Please draw the bracket that ties a robot's shoulder drive to the deck above it. One shape must serve both shoulders, turned half round: 2,000 a year.

Datum: the drive's axis at the middle of its case; x outboard, y back, z up. The case's outer face is at x = 15, with M2 threads at y = ±10.25, z = -8.3 and -32.75. On that face a pad 13 mm wide stands 2.5 mm proud from z = -11 to -31. A 20 mm output disc on the axis fills x = 15.5 to 19.5.

The case's top is at z = 10.1. The deck's underside is at z = 14. Its M2 screws come down at x = 10.5, y = ±9. Bulkheads stand at y = ±14. The arm's fork turns at x = 19.5, so keep everything, with 1.6 mm screw heads, inside x = 19.

The drive stalls at 3.4 N·m. A second bracket on its inner face shares that load. Indoor use.

A flat plate on the drive's face and two tabs under the deck do this job, so it is one piece of 1.5 mm aluminium 5052-H32, laser cut and folded. Plate and screw heads end at x = 15 + 1.5 + 1.6 = 18.1, inside the limit of 19.

The output disc starts only 0.5 mm off the case, within the plate's own thickness. The plate therefore has a 20.8 mm opening round it, which runs on into a 14 mm wide window for the pad.

The two tabs fold inboard over the case, 7.9 mm wide each, with clinch nuts for the deck's screws. Between them the plate is open. At 27.4 mm wide, the bracket fits between the bulkheads with 0.3 mm a side. It is symmetrical front to back, so it serves both shoulders.

The nuts' 3.6 mm holes are too near the folds to be cut to size in the flat sheet: their edges lie 1.2 mm from where the bend starts, and 1.5 mm sheet needs about 3 mm, or folding pulls them oval and the nuts grip badly. They are therefore laser cut at 2.5 mm and drilled out to 3.6 mm after folding, before the nuts are pressed in. The drill takes 0.55 mm off all round, and the pulled edge with it. The model below shows the finished holes, so the laser's flat pattern must have them at 2.5 mm.

The weak section is the 3.3 mm strip left on each side of the disc opening. How much of the stall torque it sees beside the inner bracket has to be tested.

The model, in CadQuery:

```python
"""Shoulder mount. On the shoulder servo's outer face; two tabs reach under the deck. Drawn about the servo's middle."""

from math import radians, sin
import cadquery as cq

BOTH = (-1, 1)
T = 1.5
R = T
M2_CLEAR = 2.2
NUT_HOLE = 3.6  # finished size: laser cut at 2.5, drilled out after folding
HORN_R = 10
HORN_ROOM = HORN_R + 0.4
MAIN_H = 15
MAIN_ROWS = (8.3, 32.75)
MAIN_HOLE_Y = 10.25
MAIN_HOLES = [(s * MAIN_HOLE_Y, -x) for x in MAIN_ROWS for s in BOTH]
PAD_W = 6.5
PAD_WINDOW = 33.5
DECK_Z = 128.5
SHOULDER_Z = 113
SHOULDER_SERVO_X = 33.5
MOUNT_W, MOUNT_END, MOUNT_SCREW_X = 13.7, -37, 44
DECK_SCREW_Y = 9


def wall_plane():
    """Sketch plane (y, z) of the wall on the servo's face."""
    return cq.Workplane("YZ", origin=(MAIN_H, 0, 0))


def servo_seat():
    """Room for a main servo's horn and raised pad, and its four case screws."""
    window = (
        wall_plane()
        .center(0, -PAD_WINDOW / 2)
        .rect(2 * (PAD_W + 0.5), PAD_WINDOW)
        .extrude(T)
        .edges("|X")
        .fillet(0.8)
    )
    horn = wall_plane().circle(HORN_ROOM).extrude(T)
    screws = wall_plane().pushPoints(MAIN_HOLES).circle(M2_CLEAR / 2).extrude(T)
    return window.union(horn).union(screws)


under, tab = DECK_Z - 2 * T - SHOULDER_Z, 5.8

wall = (
    wall_plane()
    .polyline([
        (MOUNT_W, MOUNT_END), (MOUNT_W, under - R), (tab, under - R), (tab, 0),
        (-tab, 0), (-tab, under - R), (-MOUNT_W, under - R), (-MOUNT_W, MOUNT_END),
    ])
    .close()
    .extrude(T)
    .edges("|X and <Z")
    .fillet(1.5)
    .cut(servo_seat())
)

# Bend and deck tab, drawn from the side about the bend's axis
bend_x, bend_z = MAIN_H - R, under - R
c = sin(radians(45))
deck_tab = (
    cq.Workplane("XZ", origin=(0, MOUNT_W, 0))
    .moveTo(MAIN_H, bend_z)
    .threePointArc((bend_x + R * c, bend_z + R * c), (bend_x, under))
    .lineTo(7, under)
    .lineTo(7, under + T)
    .lineTo(bend_x, under + T)
    .threePointArc((bend_x + (R + T) * c, bend_z + (R + T) * c), (MAIN_H + T, bend_z))
    .close()
    .extrude(MOUNT_W - tab)
    .edges("|Z and <X")
    .fillet(2)
    .faces(">Z")
    .workplane(origin=(MOUNT_SCREW_X - SHOULDER_SERVO_X, DECK_SCREW_Y, 0))
    .hole(NUT_HOLE)
)

result = wall.union(deck_tab).union(deck_tab.mirror("XZ"))
```
